Hold down the battery of a small indoor robot, and give its controller board a place above it.

All positions are from the battery's centre on the deck, x to the left and y to the rear, in mm.
- Battery: 94 wide (x), 151 long (y), 65 high, 2.2 kg. Foam tape between it and this part is pressed from 3 to 2 mm on the top and both ends.
- Beside the battery: two post flanges on the deck, 6 high, with edges at x = ±49. Foam on these edges, also pressed from 3 to 2 mm, keeps the battery from sliding sideways.
- Deck: tapped M4 at x = ±25, y = ±87. Other boards begin at y = -95.5.
- Controller: four press-in standoffs with 4.2 shanks, at (-24.1, 44.8), (24.1, 43.6), (-24.1, -37.7) and (8.9, -7.2).

The battery must stay put when the robot is turned over for service, which puts 22 N on this part. We build 20 robots a year, for dry rooms.

One bent strap does both jobs. It crosses the battery lengthwise, with legs at the two ends and feet turned outward to the deck's screws, so the battery's sides stay free.

I laser-cut it from 1.5 mm DC01 and make four bends, the feet first and then the legs; zinc keeps off rust. Turned over, the top spans 155 mm under 22 N spread along it: 22 x 155/8 = 426 N mm. At a standoff hole that gives about 19 MPa, low enough to leave room for a jolt.

Inside, the strap measures 155 x 67 mm, which is the battery plus 2 mm of pressed foam at each end and on top. The width of 64 mm comes from the controller: its outer holes lie 24.1 mm from the middle and keep almost 6 mm of steel beside them. The feet are 15 mm long and end at 94 mm, just short of the boards in front.

The model, in OpenSCAD:

```openscad
// Battery saddle. Straps the battery to the deck, and carries the controller.

$fn = 96;

CLEAR_4 = 4.5;  // clearance hole for M4
BATTERY = [94, 151, 65];
SHEET_T = 1.5;
SADDLE_W = 64;
SADDLE_FOOT = 15;
LINER_FITTED = 2;
SADDLE_IN = BATTERY[1] / 2 + LINER_FITTED;
SADDLE_H = BATTERY[2] + LINER_FITTED;
SADDLE_HOLES = [for (y = [-87, 87], x = [-25, 25]) [x, y]];
MEGA_Y = 8;
STANDOFF_D = 4.2;
MEGA_HOLES = [[24.1, -36.8], [-24.1, -35.6], [24.1, 45.7], [-8.9, 15.2]];
eps = 0.01;

function arc(centre, r, from, to, steps = $fn / 4) =
    [for (i = [0 : steps]) let (a = from + (to - from) * i / steps)
        centre + r * [cos(a), sin(a)]];

// The side view of the sheet, bent to an inside radius of one thickness.
module saddle_side() {
    t = SHEET_T;
    top_bend = [SADDLE_IN - t, SADDLE_H - t];
    foot_bend = [SADDLE_IN + 2 * t, 2 * t];
    foot_end = SADDLE_IN + t + SADDLE_FOOT;
    half = concat(
        arc(top_bend, 2 * t, 90, 0),
        arc(foot_bend, t, 180, 270),
        [[foot_end, t], [foot_end, 0]],
        arc(foot_bend, 2 * t, 270, 180),
        arc(top_bend, t, 0, 90)
    );
    other_half = [for (i = [len(half) - 1 : -1 : 0]) [-half[i][0], half[i][1]]];
    polygon(concat(half, other_half));
}

module sheet_holes(d, points) {
    for (h = points)
        translate([h[0], h[1], -eps])
            cylinder(d = d, h = SHEET_T + 2 * eps);
}

difference() {
    rotate([90, 0, 90])
        linear_extrude(SADDLE_W, center = true)
            saddle_side();
    sheet_holes(CLEAR_4, SADDLE_HOLES);
    // the controller's USB socket faces the rear
    translate([0, MEGA_Y, SADDLE_H])
        rotate(180)
            sheet_holes(STANDOFF_D, MEGA_HOLES);
}
```
